Sewn to a glove just behind the thumb's end joint, this guide leads three cords, 0.8 mm thick and 4 mm apart, over a joint that bends from 0 to 60° under a pull of 42 N; ten are needed a year. Heights count from the joint's axis: the cords come in at 19.2 mm, cross the straight joint at 18 mm and must keep at least 14 mm when it is bent, and the glove's radius falls from 14.5 to 13.5 mm toward it. The guide behind ends 18 mm back, 16 mm wide and 21.8 mm high; the one ahead butts on this one when the thumb is straight, is 22.3 mm high there, and has a pocket of 21 mm radius, 12.4 mm wide, that reaches 8.2 mm past the axis.

Over the joint the cords would sink toward the cloth and lose their lever. A tongue, curved about the joint's axis, therefore reaches into the pocket ahead. Its three grooves, 1.5 mm wide, have their floor at 17.25 mm, which carries the cords' centres at about 17.7 mm.

The tongue is 11.8 mm wide with a 20.7 mm radius, so 0.3 mm is free on each side and above. It covers 22° and leaves the pocket when the thumb bends further. Over the last 4 mm its fins slope down and the outer ones run out, so that it finds its way back.

The foot stops 3 mm short of the joint, and an arch at 15 mm leaves the cloth room to fold. Two stitch holes a flank hold the guide. It is sintered in PA12 on its side, with the tongue's arc in the layers.

The part in build123d (millimetres):

```python
"""Thumb nose guide. X runs toward the thumb's tip, from zero on the joint before; the end joint's axis, from which the brief counts, lies along Y at x = 34, z = 0."""

import math
from typing import NamedTuple
from build123d import *

EDGE_R = 5
RAIL_END = 7
GLUE_GAP = 0.05
SOLE = 11.5
SOLE_END = 12.5
KEY_W = 8
KEY_TOP = 16
FIT = 0.3  # in all, between sintered faces and what they hold
SHORT = 30
CORD_BORE = 1.5
THUMB_GATHERER = (17, 12, 7)
PLAY = 0.1
SEAM = 0.3
SEW_HOLE = 1
ROOF = 1.3
FIN = 1.15
TAPER_L, FIN_TIP, FLARE, FLARE_L = 4, 0.5, 1, 2.5  # a tongue finds a hood that stands 3.9 to one side or 2.9 too low


class Joint(NamedTuple):
    """A joint of the wearer's hand, and the bridge of guides over it; heights count from its axis."""
    name: str
    full: float  # flexion that it can reach
    share: float  # flexion with the cords paid out by the whole stroke and all joints bending together
    arm: float  # height of the cords
    peak: float  # top of the guides
    under: float  # top of the arch
    setback: float  # half length of the arch
    tongue: float  # angle that the tongue covers


class Phalanx(NamedTuple):
    """Radii of the glove, and where the hood guide ends: its length, and the height of cords and top there."""
    rear: float
    front: float
    hood: float
    cord: float
    top: float


class Kind(NamedTuple):
    stroke: int
    ridge: float  # radius of the glove at the knuckle, and of the first guides' seat
    width: float  # of the guides
    pitch: float  # of the cords
    back: float  # top of the guides on the hand
    knuckle: float  # length of the guide behind the first joint
    entry: float  # length of the first guide
    gatherer: tuple
    joints: tuple
    phalanges: tuple


THUMB = Kind(SHORT, 16.5, 16, 4, 23.5, 20, 11, THUMB_GATHERER,
             (Joint("MCP", 44, 44, 21, 25, 18, 3, 22), Joint("IP", 60, 44, 18, 22.3, 15, 3, 22)),
             (Phalanx(15.4, 13.5, 16, 19.2, 21.8), Phalanx(12.4, 11.5, 20, 15.5, 18.8)))
KNOT_WELL = 2.5
THUMB_BONES = (34, 25)
ALONG_X = Rot(0, 90, 0)  # lays a turned piece along X


def sin(angle):
    return math.sin(math.radians(angle))


def block(x0, x1, y0, y1, z0, z1):
    return Solid.make_box(x1 - x0, y1 - y0, z1 - z0, Plane(origin=(x0, y0, z0)))


def bar(d, start, end):
    start, end = Vector(start), Vector(end)
    return Solid.make_cylinder(d / 2, (end - start).length, Plane(origin=start, z_dir=end - start))


def prism(outline, width):
    """An outline of (x, z), drawn out evenly to both sides."""
    return Solid.extrude(Face(Wire.make_polygon([(x, -width / 2, z) for x, z in outline])), (0, width, 0))


def turned(outline):
    """An outline of (radius, z), turned about Z."""
    return Solid.revolve(Face(Wire.make_polygon([(r, 0, z) for r, z in outline])), 360, Axis.Z)


def panel(corners, rounded=(), radius=EDGE_R):
    face = Face(Wire.make_polygon([(x, y, 0) for x, y in corners]))
    return face.fillet_2d(radius, [v for v in face.vertices() if any(math.dist((v.X, v.Y), c) < 0.01 for c in rounded)]) if rounded else face


def sleeve_radius(phalanx, length, x):
    return phalanx.rear + (phalanx.front - phalanx.rear) * x / length


def funnel(half, high):
    """The lead-in at both cheeks of a hood."""
    return Solid.extrude(panel([(0, half + FLARE), (0, -half - FLARE), (FLARE_L, -half), (FLARE_L, half)]), (0, 0, high))


def guide(kind, rear, front, tops, cords, seats, hood=None, nose=None, mouth=False, anchor=False, stitches=(0.2, 0.8), keyed=False):
    """A guide from x = rear to front. tops, cords and seats: heights at both ends. hood: the joint at its rear end; nose: the joint at its front end.
    stitches: where along its foot it is sewn to the glove. keyed: it stands on a rail instead, which this guide doesn't."""
    half, strands = kind.width / 2, [k * kind.pitch for k in (-1, 0, 1)]
    tongue = 2 * (kind.pitch + FIN) + CORD_BORE
    low = SOLE if keyed else math.sqrt(min(seats) ** 2 - (half - 0.9) ** 2)
    seat_at = lambda x: seats[0] + (seats[1] - seats[0]) * (x - rear) / (front - rear)
    foot = (rear + (hood.setback if hood else 0), front - (nose.setback if nose else 0))
    with BuildPart() as body:
        with BuildSketch(Plane.XZ):
            under_rear = [(rear, hood.under), (foot[0] - 1, hood.under)] if hood else []
            under_front = [(foot[1] + 1, nose.under), (front, nose.under)] if nose else []
            Polygon(*under_rear, (foot[0], low), (-SOLE_END if keyed and nose else foot[1], low), *under_front, (front, tops[1]), (rear, tops[0]), align=None)
        extrude(amount=half, both=True)
        crown = body.faces().sort_by(Axis.Z)[-1]
        fillet([e for e in crown.edges() if abs(e.center().Y) > 1], 1)
        if keyed:
            add(block(rear, FIT - RAIL_END if nose else front, -(KEY_W + PLAY) / 2, (KEY_W + PLAY) / 2, 0, KEY_TOP + GLUE_GAP), mode=Mode.SUBTRACT)
        else:
            add(ALONG_X * turned([(0, rear - 1), (seat_at(rear - 1), rear - 1), (seat_at(front + 1), front + 1), (0, front + 1)]), mode=Mode.SUBTRACT)
        for y in strands:
            slope = (cords[1] - cords[0]) / (front - rear)
            add(bar(CORD_BORE, (rear - 1, y, cords[0] - slope), (front + 1, y, cords[1] + slope)), mode=Mode.SUBTRACT)
        if mouth:  # rounded, for cords that arrive at a slant
            fillet(body.faces().sort_by(Axis.X)[0].edges().filter_by(lambda e: e.is_closed), (kind.pitch - CORD_BORE - 0.8) / 2)
        if hood:  # takes the tongue of the guide behind; its face butts on that guide when the joint is straight
            radius = hood.peak - ROOF
            pocket = bar(2 * radius, (0, -tongue / 2 - SEAM, 0), (0, tongue / 2 + SEAM, 0)) & block(-1, radius * sin(hood.tongue) + SEAM, -half, half, 0, 30)
            add(Pos(rear, 0, 0) * pocket, mode=Mode.SUBTRACT)
            add(Pos(rear, 0, hood.under - 1) * funnel(tongue / 2 + SEAM, radius - hood.under + 0.9), mode=Mode.SUBTRACT)
        if nose:  # a grooved sector about the joint's axis keeps the cords' leverage and hides the gap
            rim, floor, edge = nose.peak - ROOF - SEAM, nose.arm - CORD_BORE / 2, tongue / 2
            grooves = [corner for y in strands for corner in ((y - CORD_BORE / 2, rim), (y - CORD_BORE / 2, floor), (y + CORD_BORE / 2, floor), (y + CORD_BORE / 2, rim))]
            section = Face(Wire.make_polygon([(front, y, z) for y, z in ((-edge, nose.under), (-edge, rim), *grooves, (edge, rim), (edge, nose.under))]))
            add(Solid.revolve(section, nose.tongue, Axis((front, 0, 0), (0, 1, 0))))
            tip = Pos(front, 0, 0) * Rot(0, nose.tongue, 0)  # the fins slope down and the outer ones run out, so that the tip finds the hood again after a full grasp
            add(tip * prism([(-TAPER_L, rim + 1), (-TAPER_L, math.sqrt(rim ** 2 - TAPER_L ** 2) + 0.05), (0.1, floor + FIN_TIP), (0.1, rim + 1)], 2 * half), mode=Mode.SUBTRACT)
            wedge = prism([(-TAPER_L, edge + 0.1), (0.1, kind.pitch - CORD_BORE / 2 - 0.1), (0.1, edge + 0.1)], 10)
            add([tip * Pos(0, 0, nose.arm) * Rot(side, 0, 0) * wedge for side in (90, -90)], mode=Mode.SUBTRACT)
        if anchor:  # the three cords are knotted together in this well
            with BuildSketch(Plane.YZ.offset(front)):
                with Locations((0, cords[1])):
                    SlotOverall(2 * kind.pitch + 3, 3)
            extrude(amount=-KNOT_WELL, mode=Mode.SUBTRACT)
        span = foot[1] - foot[0] - (KNOT_WELL if anchor else 0)
        for x in (foot[0] + span * f for f in stitches if not keyed):  # slant down through each flank, for the thread
            for side in (1, -1):
                add(bar(SEW_HOLE, (x, side * (half + 0.5), seat_at(x) + 0.9), (x, side * (half - 3.5), seat_at(x) - 1.4)), mode=Mode.SUBTRACT)
    return body.part


kind = THUMB
k = 0
length = THUMB_BONES[0]

joint, phalanx = kind.joints[k + 1], kind.phalanges[k]
rear = phalanx.hood + SEAM

result = guide(kind, rear, length, (phalanx.top, joint.peak), (phalanx.cord, joint.arm), (sleeve_radius(phalanx, length, rear), phalanx.front), nose=joint)
```
